Each end of a roller gripper's 60 mm square beam carries a claw, and this plate holds that claw's air cylinder and hangs it from the beam. With the cylinder's axis as datum, its 94 mm square cap sits on top, with a 47 mm spigot and M10 threads on a 70 mm square. The beam lies on the same face, clamped by a plate centred 115 mm away with M8 screws 74 mm across the beam and 70 mm along it. Two 10 mm cheeks join the underside, 32 mm apart. The cylinder pushes with up to 3.5 kN, and one claw may have to carry a whole 50 kg roller, whose axis lies 230 mm from the beam's face, with the beam level or upright. Need: 120 a year.

One flat plate does both jobs: 94 mm wide like the cylinder, and 209 mm long to reach under the whole clamp.

The upright beam is the worst case: the roller's 490 N then acts along the beam, 224 mm from the plate's middle, and bends it with 110 N m. The weakest section outside the cheeks runs through the pair of cylinder screws nearer the clamp: with the holes out, 12 mm plate has 1,730 mm³ and sees 64 MPa. The cylinder's push only travels from its screws to the cheeks' outer faces, 9 mm away, and adds about 7 MPa there.

A 47.4 mm bore centres the spigot, so the four 11 mm holes need not locate the cylinder. The clamp holes are tapped M8: the screws pass 3 mm outside the beam's walls and need no nuts below. The beam itself is not drilled for the claw.

S235, laser cut and tapped, with the cheeks welded on before the cylinder is fitted. The cylinder's M10 screws come from below, and their 16 mm heads clear the cheeks' outer faces by only 1 mm. A fillet there would keep them from seating, so beside the heads the cheeks' outer edges must be bevelled and the weld kept flush.

The part in OpenSCAD (millimetres):

```openscad
// Claw plate.

$fn = 96;

CLEAR_M10 = 11;
SPIGOT_PLAY = 0.2;
TOOL_GRID = 70;
TOOL_SPIGOT_D = 47;
CLAMP_W = 94;
CLAMP_GRID = [74, 70];
CLAW_PLATE_T = 12;
CLAW_CLAMP_AT = 115;
CORNER_R = 3;
eps = 0.1;

function grid(x, y) = [for (i = [-1, 1], j = [-1, 1]) [i * x / 2, j * y / 2]];

// Through holes along z.
module holes(d, spots) {
    for (p = spots)
        translate([p[0], p[1], -eps])
            cylinder(d = d, h = CLAW_PLATE_T + 2 * eps);
}

difference() {
    linear_extrude(CLAW_PLATE_T)
        translate([0, CLAW_CLAMP_AT / 2])
            offset(r = CORNER_R)
                square([CLAMP_W - 2 * CORNER_R, CLAMP_W + CLAW_CLAMP_AT - 2 * CORNER_R], center = true);

    holes(TOOL_SPIGOT_D + 2 * SPIGOT_PLAY, [[0, 0]]);  // centres the SC80 cylinder's spigot
    holes(CLEAR_M10, grid(TOOL_GRID, TOOL_GRID));
    translate([0, CLAW_CLAMP_AT, 0])
        holes(8, grid(CLAMP_GRID[0], CLAMP_GRID[1]));
}
```
